When a hand valve opens, this piece pulls the middle of its rubber diaphragm upward. One end is moulded into the rubber and the other screws into the compressor above. Heights are from the lowest point of the valve's seat, a sphere of R36.

- Rubber: 4 mm of even cover is wanted between seat and metal. The rubber ends at a flat boss at 9, where the mould must shut on the metal.
- A fabric ply, 0.5 thick with a hole of 6, lies in the rubber and shall take the pull.
- Compressor: clearance bore of 7 from 9 to 11.7, then an M4 thread up to 17.5. Above that a turning part passes, which must not be touched.
- Pull 285 N at each opening; it must not spin in the rubber when screwed in.
- Damp air, up to 90 °C.
- Quantity: 3,000 a year.

Turning from 304 bar gives the thread, the collar and the wide head in one piece, and the steel does not rust in damp air.

The head is 12 mm wide and 1.7 mm thick. Its crown has a radius of 32 mm, concentric with the seat, which keeps the 4 mm of rubber even. Its flat back bears on the ply over a ring from 6 to 12 mm, 85 mm², so 285 N makes 3.4 MPa. The head is knurled against spinning and primed for the rubber.

A plain 6 mm collar fills the ply's hole and reaches 10 mm above the seat. That is 1 mm beyond the rubber, so the mould shuts on a smooth cylinder and not on a thread.

The M4 shank ends at 16.5, 1 mm below the moving part. At 285 N its 8.8 mm² section sees 32 MPa.

The part in CadQuery (millimetres):

```python
"""Stud. Heights here are from the crown of its head, 4 mm above the lowest point of the seat. The head is crowned to leave an even cover of rubber, and bonded to it. The mould shuts on the plain collar."""

import cadquery as cq

SEAT_R = 36
STUD_D = 4
STUD_L = 12.5
STUD_HEAD_D, STUD_HEAD_T, STUD_COVER, STUD_LEAD = 12, 1.7, 4, 0.5
STUD_COLLAR_D, STUD_COLLAR_TOP = 6, 6
STUD_CROWN_R = SEAT_R - STUD_COVER

crown = cq.Workplane("XY", origin=(0, 0, STUD_CROWN_R)).sphere(STUD_CROWN_R)

stud = (
    cq.Workplane("XY")
    .circle(STUD_HEAD_D / 2)
    .extrude(STUD_HEAD_T)  # knurled against spinning, drawn plain
    .faces(">Z")
    .workplane()
    .circle(STUD_COLLAR_D / 2)
    .extrude(STUD_COLLAR_TOP - STUD_HEAD_T)
    .faces(">Z")
    .workplane()
    .circle(STUD_D / 2)
    .extrude(STUD_L - STUD_COLLAR_TOP)
    .intersect(crown)
    .faces(">Z")
    .edges()
    .chamfer(STUD_LEAD)
)

result = stud
```
